A motor and a balance spring work an instrument's lid from between its two hinge arms. They need a housing. Positions are from the hinge axis at mid-width.

- The deck is 17 mm below and reaches 21 mm behind. The hinge arms' inner faces are 56.5 mm either side.
- **Motor:** 28 mm across, 74 mm long, on the axis, plus a 15 mm shaft pointing right. Its mounting face, 48 mm to the right, has an 11.9 mm pilot and four M3 threads on a 15.6 mm square. Torque: up to 4 N m.
- **Spring:** 27.3 mm outside, reaching 20 mm inward from the left arm. Its fixed end, 2.3 mm wire parallel to the axis, lies 17 mm forward and 12.5 mm down. Torque: 1.1 N m.
- **Sensor:** a 4 mm barrel facing the left arm, 8 mm behind and 17 mm up.
- The lid's edge sweeps past at 37.9 mm radius or more.
- A bent 2 mm sheet closes top and rear.
- 1,000 a year.

The housing has to hold two torques in line with the hinge and let the lid swing round it. I milled it from 6061-T6 bar as a U, open to the rear. The motor goes in from behind: with its shaft it is 89 mm long, and there are 96 mm between the end walls.

The end walls are 8 mm thick, which leaves 2 mm of metal either side of the M4 threads that hold it down from below.

- **Right wall.** A 12 mm bore centres the motor's pilot. Four countersunk holes keep the screw heads out of the hinge arm's way.
- **Left wall.** A 30 mm bore clears the spring by 1.35 mm all round. A 2.5 mm hole holds its end against 1.1 N m / 17 mm = 65 N. The sensor has its own bore.

The front wall is 4 mm thick. Its top corner lies 37.3 mm from the axis, inside the lid's sweep.

The top is recessed 2 mm, so the sheet lies flush. At the rear it is 4 mm deep, to clear the inside of the sheet's bend.

The part in FreeCAD (millimetres):

```python
"""Hinge housing. The hinge axis runs along y at x = 104.5, z = 130, with mid-width at y = 0; +x is to the rear, +y to the left."""

import FreeCAD as App
import Part
from FreeCAD import Vector

RIGHT, LEFT = -1, 1
SIDES = (RIGHT, LEFT)
THIN = 2
PITCH = {3: 0.5, 4: 0.7, 5: 0.8, 6: 1}
CLEAR = {3: 3.4, 4: 4.5}
TOP = 113
HINGE_X = 104.5
HINGE_Z = 130
HOUSING_X = (76, 125.5)
HOUSING_Y = 56
HOUSING_TOP = 154
MOTOR_Y = 48
WIRE = 2.3
COIL_R = 12.5
WIRE_R = 3
SPRING_LEG = 14
ARBOR_HOLE = 30
HALL = (4, 12)
UPRIGHT_AT = (8, 17)
UP = Vector(0, 0, 1)
FORE = Vector(-1, 0, 0)


def rod(d, length, at, way):
    return Part.makeCylinder(d / 2, length, at, way)


def tapped(at, way, size, depth):
    return [rod(size, depth, at, way),
            rod(size - PITCH[size], depth + 1.6 * PITCH[size], at, way)]


def sunk(at, way, size, depth):
    """Clearance hole with the seat of an ISO 10642 head."""
    d, sink = CLEAR[size], 2.24 * size
    return [rod(d, depth, at, way),
            Part.makeCone(sink / 2, d / 2, (sink - d) / 2, at, way)]


HOUSING_SCREWS = [(x, s * 52) for x in (82, 121.3) for s in SIDES]
MOTOR_SCREWS = [(j * 7.8, k * 7.8) for j in SIDES for k in SIDES]
CAP_SCREWS = [(s * 51.5, 143) for s in SIDES]
HOUSING_HOLES = [rod(12, 10, Vector(HINGE_X, -HOUSING_Y, HINGE_Z), Vector(0, 1, 0))]
for (u, v), d in (((0, 0), ARBOR_HOLE),
                  ((-SPRING_LEG - WIRE_R, -COIL_R), WIRE + 0.2),
                  (UPRIGHT_AT, HALL[0] + 0.1)):
    HOUSING_HOLES.append(rod(d, 10, Vector(HINGE_X + u, HOUSING_Y, HINGE_Z + v), Vector(0, -1, 0)))
for u, v in MOTOR_SCREWS:
    HOUSING_HOLES += sunk(Vector(HINGE_X + u, -HOUSING_Y, HINGE_Z + v), Vector(0, 1, 0), 3, 10)
for x, y in HOUSING_SCREWS:
    HOUSING_HOLES += tapped(Vector(x, y, TOP), UP, 4, 9)
for y, z in CAP_SCREWS:
    HOUSING_HOLES += tapped(Vector(HOUSING_X[1], y, z), FORE, 3, 6)


def both(half, middle=0):
    return middle - half, middle + half


def box(x, y, z):
    """A box between limits."""
    return Part.makeBox(x[1] - x[0], y[1] - y[0], z[1] - z[0], Vector(x[0], y[0], z[0]))


def uprights(shape, z):
    """The upright edges of a box between the limits z."""
    return [e for e in shape.Edges if abs(e.CenterOfMass.z - sum(z) / 2) < 0.01]


def slab(x, y, z, r):
    """A box between limits, with rounded upright corners."""
    block = box(x, y, z)
    return block.makeFillet(r, uprights(block, z))


front, rear = HOUSING_X
height = (TOP, HOUSING_TOP)
housing = box(HOUSING_X, both(HOUSING_Y), height)
housing = housing.makeFillet(3, [e for e in uprights(housing, height) if e.CenterOfMass.x < front + 1])
housing = housing.cut(slab((front + 4, rear + 10), both(MOTOR_Y), height, 7))
housing = housing.cut(slab((front + 1.5, rear + 5), both(HOUSING_Y - 1.5), (HOUSING_TOP - THIN, HOUSING_TOP), 1.6))
housing = housing.cut(slab((rear - 3.5, rear + 5), both(HOUSING_Y - 1.5), (HOUSING_TOP - 2 * THIN, HOUSING_TOP), 1.6))
housing = housing.removeSplitter()
for hole in HOUSING_HOLES:
    housing = housing.cut(hole)

result = housing.removeSplitter()
Part.show(result)
```
